Design the floor of a 230 kg cleaning robot's chassis. Datum: centre line x = 0, y rearward from the covers' upright seam, floor z = 0; top face z = 270.

- Joined below: wheel cheeks, x = ±245 to 251, y 30 to 450; cross web, y 108 to 116.
- Joined above: tank tray; 25 mm posts at (±392.5, 46.5) and (±392.5, 417.5).
- Spines 6 thick, x = ±50 to 56, cross its plane ahead of y 108.
- Battery, 29 kg: feet at (±150, 342) and (±150, 558). Hooks welded to the plate hold the front pair, M6 clinch nuts the rear pair.
- Vacuum motor: three M6 feet, 100 circle, about (−305, 380).
- Pump: M5 feet, 80 × 56, about (155, 190). Valve and strainer: M5 feet 44 apart in x, about (205, 65) and (290, 478).
- Squeegee pivot: M12 at (0, 180).
- Cable clamps: M5 at (±290, 50) and (−130, 61). Brake cable adjusters: tapped M6 at (±68, 165).
- Floor sensors, below: tapped M4 at (±181, 509) and (±219, 471).
- Passing through: ropes at y 330; swinging 38 mm hose at y 584; cables at (±90, 136); the vacuum motor's exhaust at (−290, 495).

Brush motors rise ahead of y = 5. The brush deck's upper links, x = ±57 to 63, rise into the plate's plane ahead of y = 30. Covers: x = ±408, rear y = 612. Wet; shocks of 3 g; 200 a year.

The plate must join the cheeks, tray and posts, and give the units on it their places. One flat laser-cut sheet of S235 does both: it welds to the rest of the frame, and nearly all holes come from one cut, so their positions agree.

It is 4 mm thick. Half the battery hangs behind the cheeks, whose ends lie at y = 450. At 3 g that is 430 N at 108 mm, or 46 N m. If only 500 mm of the width works, the stress is 35 MPa.

The outline follows the covers 1 mm inside them, so the posts and rear units get all the width there is. The front edge stops at y = 25, clear of the rising brush motors. Two slots, 6.4 mm wide, take the spines back to y = 108. The ropes get a slot of 160 × 40, and the hose a notch 150 wide, open at the back, so that it can swing. That isn't enough for the full swing of 30°: the hose's lower end then stands 417 × sin 30° = 209 mm aside, and the notch gives the hose only 56 mm each way, so a bare cut edge would chafe it. That edge therefore gets a rubber U-profile for 4 mm sheet, 2 mm thick and glued on. Its legs grip only 6 mm, because the battery's back, at y = 545, leaves 7 mm of plate in front of the notch. It goes on after the battery, which slides in over this edge, and before the hose. The hose then has 54 mm each way, and at full swing it leans on rubber. Powder coat keeps the wet off.

CAD program (FreeCAD, mm):

```python
"""Base plate."""

import math
import FreeCAD as App
import Part
from FreeCAD import Vector

WALL = 4  # formed ABS covers
HALF_WIDTH = 430
CORNER_R, CORNER_Y = 100, 465  # upper rear corners
BOW_R = 700  # the back
BOW_TURN = math.degrees(math.asin((HALF_WIDTH - CORNER_R) / (BOW_R - CORNER_R)))
BOW_Y = CORNER_Y - (BOW_R - CORNER_R) * math.cos(math.radians(BOW_TURN))  # its centre
FACET_DEPTH = 14
PANEL_INSET = FACET_DEPTH + WALL
PANEL_SHIFT = 30
M5_HOLE = 5.5
M6_HOLE = 6.6
PLATE = 6
BASE_Z, BASE_T, BASE_FRONT, BASE_INSET = 266, 4, 25, PANEL_INSET + WALL + 1
TRAY_Z = 352
ON_BASE = BASE_Z + BASE_T
WEB_Y = 108
SPINE_X = 50
CLINCH = {3: (4.2, 6.3, 1.5), 4: (5.4, 7.9, 2), 6: (8.7, 11, 4)}  # self-clinching nuts: hole, body, height
ADJUSTER_AT = (68, 165)
BUSH_FLANGE = (20, 1)
WELD_PLAY = 0.3  # beside each welded plate that a pin passes
LINK_X = SPINE_X + PLATE + WELD_PLAY + BUSH_FLANGE[1]
SWING_Y = 180
ARM_BARS = [(330, 200), (520, 178)]
ROPE_PIN = (ARM_BARS[0][0], 665)
HOSE_Y, HOSE_NOTCH = 584, (150, 262)  # the suction hose rises behind the battery; its notch is 150 wide here, and in the rear cover reaches up to z = 262
OUTLET_X = 205
BATTERY_Y = 450
BATTERY_FOOT = (150, 108)
VACUUM_AT, VACUUM_FEET, MUFFLER_AT = (-305, 380), 50, (15, 115)
PUMP_AT, PUMP_FEET, VALVE_AT, STRAINER_AT, SMALL_FEET = (155, 190), (80, 56), (OUTLET_X, 65), (290, 478), 44
CLAMP_AT = [(290, 50), (-290, 50), (-130, 61)]  # cable clamps, before the loops to the deck
DROP_FEET = 54
DROP_AT = [(190, -180, TRAY_Z, 0), (255, -152, TRAY_Z, 25), (200, 490, BASE_Z, 135)]
MOTOR_HOLE = 30
MOTOR_HOLE_AT = (90, 136)
SIDES = (1, -1)  # left, right
CUT_Z, CUT_T = BASE_Z - 1, BASE_T + 2  # cutters pass through both faces


def sin(degrees):
    return math.sin(math.radians(degrees))


def cos(degrees):
    return math.cos(math.radians(degrees))


def plan(z, front, inset=0, shift=0):
    """The body's outline at a height, from front to the back, drawn in by inset, with its back moved forward by shift."""
    corner, bow = CORNER_R - inset, BOW_R - inset
    half = HALF_WIDTH - inset
    hip = (bow * sin(BOW_TURN), BOW_Y - shift + bow * cos(BOW_TURN))
    turn = (90 + BOW_TURN) / 2
    mid = (HALF_WIDTH - CORNER_R + corner * sin(turn), CORNER_Y - shift + corner * cos(turn))
    front_right, front_left = Vector(half, front, z), Vector(-half, front, z)
    rear_right, rear_left = Vector(half, CORNER_Y - shift, z), Vector(-half, CORNER_Y - shift, z)
    hip_right, hip_left = Vector(hip[0], hip[1], z), Vector(-hip[0], hip[1], z)
    edges = [
        Part.LineSegment(front_left, front_right).toShape(),
        Part.LineSegment(front_right, rear_right).toShape(),
        Part.Arc(rear_right, Vector(mid[0], mid[1], z), hip_right).toShape(),
        Part.Arc(hip_right, Vector(0, BOW_Y - shift + bow, z), hip_left).toShape(),
        Part.Arc(hip_left, Vector(-mid[0], mid[1], z), rear_left).toShape(),
        Part.LineSegment(rear_left, front_left).toShape(),
    ]
    return Part.Face(Part.Wire(edges))


def pair(x, *rest):
    return [(side * x, *rest) for side in SIDES]


def ring_of(diameter, count=4, start=45):
    return [(diameter / 2 * cos(start + k * 360 / count), diameter / 2 * sin(start + k * 360 / count)) for k in range(count)]


def grid_of(size, at=(0, 0)):
    return [(at[0] + a * size[0] / 2, at[1] + b * size[1] / 2) for a in SIDES for b in SIDES]


def moved(points, by):
    return [(x + by[0], y + by[1]) for x, y in points]


def discs(diameter, points):
    return [Part.makeCylinder(diameter / 2, CUT_T, Vector(x, y, CUT_Z)) for x, y in points]


def block(width, length, at):
    """A cutter centred on a point of the plate."""
    return Part.makeBox(width, length, CUT_T, Vector(at[0] - width / 2, at[1] - length / 2, CUT_Z))


def slot(length, width, at):
    """A cutter with round ends, along x."""
    x, y, r = length / 2 - width / 2, at[1], width / 2
    a, b = Vector(at[0] - x, y - r, CUT_Z), Vector(at[0] + x, y - r, CUT_Z)
    c, d = Vector(at[0] + x, y + r, CUT_Z), Vector(at[0] - x, y + r, CUT_Z)
    edges = [
        Part.LineSegment(a, b).toShape(),
        Part.Arc(b, Vector(at[0] + length / 2, y, CUT_Z), c).toShape(),
        Part.LineSegment(c, d).toShape(),
        Part.Arc(d, Vector(at[0] - length / 2, y, CUT_Z), a).toShape(),
    ]
    return Part.Face(Part.Wire(edges)).extrude(Vector(0, 0, CUT_T))


VACUUM_FOOT_AT = moved(ring_of(2 * VACUUM_FEET, 3, 60), VACUUM_AT)
VALVE_SCREW_AT = [at for unit in (VALVE_AT, STRAINER_AT) for at in moved(pair(SMALL_FEET / 2, 0), unit)] + CLAMP_AT
BATTERY_SCREW_AT = pair(BATTERY_FOOT[0], BATTERY_Y + BATTERY_FOOT[1])
DROP_SENSORS = [
    App.Placement(Vector(side * x, y, z), App.Rotation(Vector(0, 0, 1), side * turn))
    for x, y, z, turn in DROP_AT
    for side in SIDES
]
DROP_SCREW_AT = [place.multVec(Vector(x, y, 0)) for place in DROP_SENSORS for x, y in pair(DROP_FEET / 2, 0)]

base = plan(BASE_Z, BASE_FRONT, BASE_INSET, PANEL_SHIFT).extrude(Vector(0, 0, BASE_T))

cutters = [block(PLATE + 0.4, 2 * (WEB_Y - BASE_FRONT), at) for at in pair(SPINE_X + PLATE / 2, BASE_FRONT)]
cutters += [block(2 * PLATE, 24, at) for at in pair(LINK_X + PLATE / 2, BASE_FRONT)]  # the upper links rise into these
cutters.append(slot(160, 40, (0, ROPE_PIN[0] - 5)))  # lifting ropes

notch = block(HOSE_NOTCH[0], 120, (0, HOSE_Y + 28))  # suction hose; a rubber U-profile is glued on this edge
upright = [e for e in notch.Edges if e.BoundBox.ZLength > CUT_T / 2]
cutters.append(notch.makeFillet(30, upright))

cutters += discs(12.5, [(0, SWING_Y)])
cutters += discs(MOTOR_HOLE, pair(*MOTOR_HOLE_AT))
cutters += discs(50, moved([MUFFLER_AT], VACUUM_AT))
cutters += discs(6, pair(*ADJUSTER_AT))
cutters += discs(M6_HOLE, VACUUM_FOOT_AT)
cutters += discs(M5_HOLE, grid_of(PUMP_FEET, PUMP_AT) + VALVE_SCREW_AT)
cutters += discs(CLINCH[6][0], BATTERY_SCREW_AT)
cutters += discs(4, [(at.x, at.y) for at in DROP_SCREW_AT if at.z < ON_BASE])

result = base.cut(cutters).removeSplitter()
Part.show(result)
```
